Seat and backrest of a patient chair hinge on one common axis between two 6 mm side plates, whose inner faces are 496 mm apart, and this part is that axis. From the middle, the seat's two hinge eyes are centred at 88.5 mm and the backrest's at 116 mm; all are 25 mm wide with an outer radius of 19 mm, and plastic bushes can be bought to suit. When someone steps on the footrest each seat eye pulls with 1.7 kN, the backrest's pull 1.5 kN each at another time, the plates must not spread, and we build 200 chairs a year in which every kilogram counts.

The worst bending comes from the seat's eyes: 1.7 kN × (251 - 88.5) mm = 276 N m all along the middle. A 20 mm bar would stand at 350 MPa. At 25 mm it is 180 MPa, and a 28 mm bush seat still leaves 5 mm of metal in the eyes.

7075 carries that with ample reserve at about 0.7 kg, where steel would weigh 2 kg. The shaft is ground 0.06 mm under size, so that the plastic bushes turn freely on it.

It is 508 mm long, flush with the plates' outer faces. An M10 thread 25 mm deep in each end takes a screw and a large washer, which keep shaft and plates together. A 1 mm chamfer at each end leads it through four bushes and two reamed plates.

The part in CadQuery (millimetres):

```python
"""Hip shaft, along z from one end; the middle between the side plates is at z = 254."""

import math
import cadquery as cq

PLATE_IN, PLATE_T = 248, 6
PLATE_OUT = PLATE_IN + PLATE_T
HIP_BUSH = (25, 28, 21.5, 35)
RUN = 0.06
SHAFT_TAP = 2.5
COARSE = {3: 0.5, 4: 0.7, 5: 0.8, 6: 1, 8: 1.25, 10: 1.5, 12: 1.75}


def tap_drill(d):
    return math.ceil(10 * (d - COARSE[d]) - 1e-6) / 10


def tapped(d, depth):
    """A blind thread down from z = 0, drilled two pitches deeper."""
    drill, deep = tap_drill(d), depth + 2 * COARSE[d]
    return (
        cq.Workplane("XZ")
        .polyline([
            (0, 0),
            (d / 2, 0),
            (d / 2, -depth),
            (drill / 2, -depth),
            (drill / 2, -deep),
            (0, -deep - 0.3 * drill),
        ])
        .close()
        .revolve(360, (0, 0), (0, 1))
    )


d = HIP_BUSH[0]
length = 2 * PLATE_OUT
thread = 10

r = (d - RUN) / 2
hole = tapped(thread, SHAFT_TAP * thread)
shaft = (
    cq.Workplane("XY")
    .circle(r)
    .extrude(length)
    .faces("<Z or >Z")
    .edges()
    .chamfer(1)
    .cut(hole.mirror("XY"))
    .cut(hole.translate((0, 0, length)))
)

result = shaft
```
